An operator steers a hanging sheet lifter by a handle at the end of its beam. This part carries the handle bar and the control panel, out and up at 45 degrees, from a flat 80 x 80 mm upright foot on the beam's end. Measured along the slope from the foot's centre, the panel's 2 mm back plate stands square across at 380 mm, and a 25 mm cross bar nestles under the stem against that plate. All joints are welded, and a 6 mm hole through the foot's centre vents the stem. Allow a 200 N pull at the bar. Five a year, painted.

The stem is a cantilever of about 370 mm, so 200 N bends it at the foot with 74 N·m. Square tube of 30 x 30 x 2 mm in S235 has about 1,800 mm³, which gives 41 MPa and a handle that doesn't feel springy.

I prefer square to round tube here, because its flat underside gives the cross bar a line to lie on, and its square end closes neatly against the panel's plate.

One end is sawn at 45 degrees, so the stem stands on the foot at the right slope without a bracket or a fixture block. The other end is cut square at 380 mm along the axis. The slanting cut also lengthens the weld on the foot, where the bending is greatest. Powder coating follows once the handle is welded together.

The part in FreeCAD (millimetres):

```python
"""Handle stem. Lies along X; the bevelled end, at the origin, stands on the foot."""

import FreeCAD as App
import Part
from FreeCAD import Vector

HANDLE, HANDLE_WALL, HANDLE_R, HANDLE_L, HANDLE_ANGLE = 30, 2, 4, 380, 45


def rounded_bar(start, length, size, radius):
    bar = Part.makeBox(length, size, size, Vector(start, -size / 2, -size / 2))
    long_edges = [e for e in bar.Edges if e.BoundBox.XLength > length / 2]
    return bar.makeFillet(radius, long_edges)


def square_tube(start, length, size, wall, radius):
    outside = rounded_bar(start, length, size, radius)
    inside = rounded_bar(start, length, size - 2 * wall, radius - wall)
    return outside.cut(inside)


stem = square_tube(-HANDLE, HANDLE_L + HANDLE, HANDLE, HANDLE_WALL, HANDLE_R)

# Bevel through the origin
waste = Part.makeBox(2 * HANDLE, 2 * HANDLE, 4 * HANDLE, Vector(-2 * HANDLE, -HANDLE, -2 * HANDLE))
waste.rotate(Vector(0, 0, 0), Vector(0, 1, 0), HANDLE_ANGLE)

result = stem.cut(waste)
Part.show(result)
```
